At each end of a carriage's travel this part carries a limit switch and is itself the hard stop. Distances are from the switch's front face.

- It sits on a 20 mm wide face of slotted profile, which takes M3 nuts in its middle slot.
- Switch: 20 mm wide, 10 mm deep and 6 mm high, with two holes for M2, 9.5 mm apart and 7.5 mm behind the front.
- Its lever trips when the carriage is 3 to 6 mm ahead of the front, and bottoms at 1.8 mm. The carriage must stop between these, without adjustment.
- The carriage is an acrylic plate whose edge begins 2.5 mm above the profile. The lever needs the edge from about 6 mm up.
- A stalled motor pushes with up to 250 N.
- Four go into each product, so 200 a year.

Putting stop and switch on one piece ties the two positions together, so nobody has to set them. The pad's nose stands 2.3 mm ahead of the switch's front: 0.7 mm past the latest trip and 0.5 mm before the lever bottoms.

It is 5 mm thick. That lifts the switch so its lever meets the plate's edge, and lets the nose overlap the edge by 2.5 mm over 18 mm of width, between its rounded corners. A stall then presses on the acrylic with 250 / 45 = 5.6 MPa.

Steel S235 takes the knocks and holds M2 threads for the switch. The blank, 17.3 × 20 mm, is laser-cut, which places the nose accurately against the holes drilled later in a jig. Blackening protects it indoors.

Two M3 screws, 8 mm apart in line with the slot, keep it from turning. They are countersunk 0.2 mm below the surface, because the switch lies on top of them.

CAD program (FreeCAD, mm):

```python
"""Switch pad."""

import FreeCAD as App
import Part
from FreeCAD import Vector

CLEAR = {2: 2.4, 3: 3.2, 4: 4.5, 5: 5.5}  # clearance holes
SWITCH_HOLES = 9.5
SWITCH_HOLE_BACK = 7.5
LEVER_PIVOT = (0.8, 8)
LEVER_KNUCKLE = 1
PAD = (15, 20, 5)  # behind the switch's front face, width, thickness
PAD_SCREWS = (2.5, 10.5)  # behind the switch's front face
PAD_SCREW_SUNK = 0.2
LEVER_SPARE = 0.5  # the pad's nose stops the carriage so far before the lever bottoms
HEADS = {  # across, high, key
    ("ISO7380", 5): (9.5, 2.75, 3),
    ("ISO7380", 4): (7.6, 2.2, 2.5),
    ("ISO7380", 3): (5.7, 1.65, 2),
    ("ISO7045", 4): (8, 3.1, 4),
    ("ISO7045", 3): (5.6, 2.4, 3),
    ("ISO4762", 4): (7, 4, 3),
    ("ISO4762", 3): (5.5, 3, 2.5),
    ("ISO4762", 2): (3.8, 2, 1.5),
    ("ISO10642", 3): (6.72, 1.86, 2),
}
LEVER_FACE = LEVER_PIVOT[0] + LEVER_KNUCKLE
PAD_NOSE = LEVER_FACE + LEVER_SPARE
SWITCH_SCREWS = [(-SWITCH_HOLE_BACK, side * SWITCH_HOLES / 2) for side in (-1, 1)]

pad = Part.makeBox(PAD[0] + PAD_NOSE, PAD[1], PAD[2], Vector(-PAD[0], -PAD[1] / 2, 0))
corners = [e for e in pad.Edges if e.BoundBox.ZLength > PAD[2] / 2]
pad = pad.makeFillet(1, corners)

holes = []
hole_radius = CLEAR[3] / 2
sink_radius = HEADS["ISO10642", 3][0] / 2 + PAD_SCREW_SUNK
sink_depth = sink_radius - hole_radius  # 90 degree countersink
for back in PAD_SCREWS:
    holes.append(Part.makeCylinder(hole_radius, PAD[2] + 2, Vector(-back, 0, -1)))
    holes.append(Part.makeCone(hole_radius, sink_radius, sink_depth, Vector(-back, 0, PAD[2] - sink_depth)))
for x, y in SWITCH_SCREWS:
    holes.append(Part.makeCylinder(2 / 2, PAD[2] + 2, Vector(x, y, -1)))  # M2

for hole in holes:
    pad = pad.cut(hole)

result = pad.removeSplitter()
Part.show(result)
```
